Datum: the arm tube's axis where it crosses the joint face. This is the fixed half of a drone arm's folding joint.

- Tube: 30 mm outside, coming from inboard, with a hole for an M2.5 screw on its underside 17 mm behind the face.
- Moving half: a knuckle 20 mm high over its bush flanges, turning 90 degrees about an upright 6 mm pin in the plane of the face, 27.5 mm to one side.
- Under the knuckle, an 8 mm sleeve presses upward with 1.2 kN for friction.
- Latch: 10 mm thick, catching a 4 mm upright pin 7 mm behind the face and 26 mm to the other side.
- Clamp: an M5 screw 26 mm below the axis pulls with 4 kN on a barrel nut, 8 mm across and 15 long. Undone, it swings down.
- Motor lead: 7 mm, through the middle, flexing at each fold.
- Load, 420 mm outboard: 122 N upward in flight, about 140 N downward in a hard landing.
- Outdoors; 360 a year.

Pin, latch, clamp and tube must keep their places to one another, so I mill all their seats in one piece of 7075.

The flange is 12 mm thick. Its two hinge cheeks leave a gap of 20.1 mm, which gives the knuckle 0.1 mm of play. The upper cheek is bored 6 mm for the pin and the lower one 8 mm, so that the friction sleeve can slide through it.

The barrel nut lies in a cross bore 6.5 mm behind the face, with a 5.5 mm slot open below for the screw to swing out. The nut bears on 9.5 mm of its length: 4 kN / (8 x 9.5 mm) = 53 MPa.

The tube is bonded 46 mm deep in a 30.3 mm bore, which leaves 0.15 mm for glue all round. The lead passes a 24 mm bore whose edge at the joint is rounded to 2 mm, because the lead bends over it.

The model, in OpenSCAD:

```openscad
// Fold fork; the moving half is its tongue. Through the fork's lower cheek a sleeve presses the tongue with 1.2 kN: 2 N m of friction keep a folded arm folded.

$fn = 96;
eps = 0.01;

SOCKET_D = 35;
SOCKET_BORE = 30.3;  // glass beads in the epoxy keep its line of 0.15 even
CABLE_BORE = 24;
CABLE_EDGE = 2;
LEAD_IN = 0.5;
FLANGE_D = 44;
FLANGE_T = 12;
FLANGE_NOTCH = 18;
FLANGE_CORNER = 2.6;
FORK_SOCKET = 56;
FORK_STOP = 10;
HINGE_Y = 27.5;
HINGE_PIN = 6;
KNUCKLE_R = 6;
FORK_H = 38;
TONGUE_H = 18;
BUSH_FLANGE = 1;
FOLD_BUSH_D = 8;
TUBE_PIN = 2.5;
CLAMP_Z = -26;
CLAMP_LUG = [15, 6];
CLAMP_SLOT = 5.5;
BARREL_X = -6.5;
BARREL_D = 8;
FORK_GAP = TONGUE_H + 2 * BUSH_FLANGE + 0.1;
LATCH_X = 7;
LATCH_Y = -26;
LATCH_PIN = 4;
LATCH_T = 10;
LATCH_LUGS_H = 24.8;

module rounded(size, r) {
    offset(r = r) offset(delta = -r) square(size, center = true);
}

// The seat of a 30 mm tube, along x: lead-in, shoulder and cable way.
module socket_bore() {
    r = SOCKET_BORE / 2;
    cable_r = CABLE_BORE / 2;
    rotate([0, 90, 0])
        rotate_extrude()
            polygon(concat(
                [
                    [0, -FORK_SOCKET - eps],
                    [r + LEAD_IN, -FORK_SOCKET - eps],
                    [r + LEAD_IN, -FORK_SOCKET],
                    [r, -FORK_SOCKET + LEAD_IN],
                    [r, -FORK_STOP],
                    [cable_r, -FORK_STOP]
                ],
                [for (i = [0 : 24]) let (a = i * 90 / 24)
                    [cable_r + CABLE_EDGE * (1 - cos(a)), -CABLE_EDGE * (1 - sin(a))]],
                [[cable_r + CABLE_EDGE, 1], [0, 1]]
            ));
}

// The space for the tongue, with a round floor.
module tongue_gap() {
    offset(r = FLANGE_CORNER) offset(delta = -FLANGE_CORNER)
        difference() {
            translate([0, -FORK_GAP / 2]) square([2 * HINGE_Y, FORK_GAP]);
            circle(FLANGE_NOTCH);
        }
}

// A fold's flange seen along the arm: hinge lugs at +y, latch lugs at -y, the clamp screw's slotted lug below.
module fold_flange() {
    latch_w = 5 - LATCH_Y;
    clamp_h = CLAMP_LUG[1] - CLAMP_Z;
    difference() {
        offset(r = -FLANGE_CORNER) offset(delta = FLANGE_CORNER)
            union() {
                circle(FLANGE_D / 2);
                translate([0, -FORK_H / 2]) square([HINGE_Y + KNUCKLE_R, FORK_H]);
                translate([-latch_w / 2, 0]) rounded([latch_w, LATCH_LUGS_H], 2);
                translate([0, -clamp_h / 2]) rounded([CLAMP_LUG[0], clamp_h], 2);
            }
        hull()
            for (y = [CLAMP_Z, 2 * CLAMP_Z])
                translate([0, y]) circle(CLAMP_SLOT / 2);
        translate([-FLANGE_NOTCH - 15, 0]) rounded([30, LATCH_T + 0.3], FLANGE_CORNER);
        tongue_gap();
    }
}

// The joint face is x = 0, and the socket runs toward -x.
module fold_half() {
    difference() {
        union() {
            intersection() {
                translate([-FLANGE_T, 0, 0])
                    rotate([90, 0, 90])
                        linear_extrude(FLANGE_T + KNUCKLE_R + 1) fold_flange();
                linear_extrude(2 * FLANGE_D, center = true)
                    union() {
                        translate([-FLANGE_T - 1, -40]) square([FLANGE_T + 1, 80]);
                        translate([0, HINGE_Y]) circle(KNUCKLE_R);
                    }
            }
            rotate([0, -90, 0]) cylinder(d = SOCKET_D, h = FORK_SOCKET);
        }
        socket_bore();
        translate([0, HINGE_Y, 0]) cylinder(d = HINGE_PIN, h = 2 * FLANGE_D, center = true);
        translate([-LATCH_X, LATCH_Y, 0]) cylinder(d = LATCH_PIN, h = 2 * FLANGE_D, center = true);
        translate([-FLANGE_T - 5, 0, 0])
            rotate([180, 0, 0]) cylinder(d = TUBE_PIN, h = SOCKET_D / 2 + 1);
    }
}

difference() {
    fold_half();
    translate([0, HINGE_Y, -FORK_H]) cylinder(d = FOLD_BUSH_D, h = FORK_H);
    translate([BARREL_X, 0, CLAMP_Z])
        rotate([90, 0, 0]) cylinder(d = BARREL_D, h = 2 * FLANGE_D, center = true);
}
```
